Lower half of the case of a small USB charger that hangs from a port by its own plug. Datum: the case's end face on the plug's side at x = 0, the seam between the halves at z = 0.

- Upper half: outline 33 x 15.6 mm, with 2.4 mm corners at the lead's end. Its two bosses have 1.9 mm holes, over x = 12 and 21.5 on the centre line.
- USB plug shell: 12 x 4.5 mm, centred on the seam, reaching in to x = 5 and out by 12 mm. Its inner end is soldered to the board. Plugging in may push it with 35 N, and users pry it sideways.
- Board: 23 x 13 x 0.8 mm from x = 5, underside at z = -1.5, with 2 mm holes at x = 12 and 21.5. Solder joints stand out below it.
- Lead: a 3.2 mm neck leaves at x = 33.
- A lamp on the board must be visible from outside; users must not be able to open the case. 100,000 a year.

The lamp has to show without a window, so the half is moulded in smoked translucent ABS. ABS also welds well by ultrasound, which closes the case for good without screws. Two flat rims would melt unevenly, so this one has a pointed ridge, 0.45 mm wide and 0.3 mm high, which melts first and spreads into the seam. It stops 0.5 mm short of the plug's shell and the lead's neck.

Prying on the plug is the hard load. Its shell passes through the end wall and a bulkhead, each 1.1 mm thick, whose far faces lie 4.8 mm apart. The case takes the prying there first. The opening alone would not do: it is 12.1 mm wide, so the shell could turn 0.1 mm in 4.8 mm, or 1.2°, before both walls held it, but the board's far corner would meet the flank after 0.35° and the solder would be loaded first. So both walls have a crush rib 0.15 mm high on each side of the opening. The ribs leave 11.8 mm between them; the 12 mm shell squashes each by 0.1 mm and sits without sideways play. To spare the solder, the plug is pressed in by its shell, not by the board.

The push of plugging in goes through the board into two pegs of 1.8 mm. Over their joint section of 5.1 mm², 35 N is about 7 MPa in shear, which ABS carries easily. The pegs rise through the board into the upper half's bosses and line up the two halves for welding. Wider bosses at their feet hold the board at z = -1.5, which leaves 0.95 mm beneath it for solder. The flanks bulge, and a shallow recess in the underside takes a label.

CAD program (build123d, mm):

```python
"""Charger bottom. As moulded: the weld melts the ridge on its rim into the seam."""

import math
from build123d import *

DRAFT = 1
CHARGER_L, CHARGER_W, CHARGER_H, CHARGER_WALL, CHARGER_BULGE, CHARGER_CORNER = 33, 15.6, 7.4, 1.1, 0.7, 2.4
LABEL_X, LABEL_SIZE, LABEL_R, LABEL_DEPTH = 14.5, (19, 9), 1, 0.15
USB_W = 12
USB_H = 4.5
USB_IN = 5
CHARGER_BOARD_Z = 2.2
BULKHEAD_X = 3.7
CHARGER_PEG_XS = (12, 21.5)
PEG_D = 1.8
CHARGER_BOSS_D = 3.6
CHARGER_PEG_H = 3
RELIEF_NECK_D = 3.2
WELD_RIDGE = (0.45, 0.3)  # width, height
CRUSH_RIB = (0.6, 0.15)
LOW = (Align.CENTER, Align.CENTER, Align.MIN)
HIGH = (Align.CENTER, Align.CENTER, Align.MAX)
FORE = (Align.MIN, Align.CENTER, Align.CENTER)
LEAN = math.tan(math.radians(DRAFT))


def level(z):
    return Plane.XY.offset(z)


def charger_plan(inset=0):
    with BuildSketch() as plan:
        with Locations((CHARGER_L / 2, 0)):
            Rectangle(CHARGER_L - 2 * inset, CHARGER_W - 2 * inset)
        fillet(vertices().group_by(Axis.X)[-1], CHARGER_CORNER - inset)
    return plan.sketch


def charger_mouth():
    """The way of the USB plug's shell through the end wall and the bulkhead."""
    with BuildPart() as mouth:
        Box(2 * USB_IN, USB_W + 0.1, USB_H + 0.04)
    return mouth.part


def charger_half():
    """Half of the case, from the seam (z = 0) up."""
    top, w = CHARGER_H / 2, CHARGER_W / 2
    with BuildPart() as room:
        extrude(charger_plan(CHARGER_WALL), amount=top - CHARGER_WALL - LABEL_DEPTH, taper=3 * DRAFT)
        # a bulkhead holds the shell's inner end, so that prying goes into the case
        with Locations((BULKHEAD_X, 0, 0)):
            Box(CHARGER_WALL, CHARGER_W, CHARGER_H, align=FORE, mode=Mode.SUBTRACT)
    with BuildPart() as half:
        extrude(charger_plan(), amount=top, taper=DRAFT)
        # the flanks bulge
        with BuildSketch(Plane.YZ):
            with BuildLine():
                Polyline((w - CHARGER_BULGE, top), (0, top), (0, 0), (w, 0))
                TangentArc((w, 0), (w - CHARGER_BULGE, top), tangent=(-2 * LEAN, 1))
            make_face()
            mirror(about=Plane.YZ)
        extrude(amount=CHARGER_L, mode=Mode.INTERSECT)
        with BuildSketch(level(top)):
            with Locations((LABEL_X, 0)):
                RectangleRounded(*LABEL_SIZE, LABEL_R)
        extrude(amount=-LABEL_DEPTH, mode=Mode.SUBTRACT)
        add([room.part, charger_mouth()], mode=Mode.SUBTRACT)
        with Locations((CHARGER_L, 0, 0)):
            Cylinder(RELIEF_NECK_D / 2, 4 * CHARGER_WALL, rotation=(0, 90, 0), mode=Mode.SUBTRACT)
    return half.part


def crush_ribs():
    """On each side of the opening in both walls; the USB plug's shell squashes them, and so sits without sideways play."""
    w, y = CRUSH_RIB[0] / 2, (USB_W + 0.1) / 2
    with BuildPart() as ribs:
        with BuildSketch():
            for x in (CHARGER_WALL / 2, BULKHEAD_X + CHARGER_WALL / 2):
                Polygon((x - w, y), (x, y - CRUSH_RIB[1]), (x + w, y), (x + w, y + 0.1), (x - w, y + 0.1), align=None)
            mirror(about=Plane.XZ)
        extrude(amount=-USB_H / 2 - 0.1)
    return ribs.part


def weld_ridge():
    """The pointed ridge along the middle of the rim; it stops short of the plug's shell and the lead's neck."""
    width, height = WELD_RIDGE
    with BuildPart() as ridge:
        for side, mode in ((-1, Mode.ADD), (1, Mode.SUBTRACT)):
            foot, crest = (CHARGER_WALL + side * width) / 2, CHARGER_WALL / 2 + side * 0.03
            loft([charger_plan(foot), Pos(0, 0, height) * charger_plan(crest)], ruled=True, mode=mode)
        Box(2 * USB_IN, USB_W + 1, 3 * height, mode=Mode.SUBTRACT)
        with Locations((CHARGER_L, 0, 0)):
            Box(4 * CHARGER_WALL, RELIEF_NECK_D + 1, 3 * height, mode=Mode.SUBTRACT)
    return ridge.part


with BuildPart() as bottom:
    add(charger_half().mirror(Plane.XY))
    add([crush_ribs(), weld_ridge()])
    with Locations(*[(x, 0, CHARGER_BOARD_Z - CHARGER_H / 2) for x in CHARGER_PEG_XS]):
        Cylinder(CHARGER_BOSS_D / 2, CHARGER_BOARD_Z - CHARGER_WALL, align=HIGH)
        Cylinder(PEG_D / 2, CHARGER_PEG_H, align=LOW)
    chamfer(edges().group_by(Axis.Z)[-1], 0.3)

result = bottom.part
```
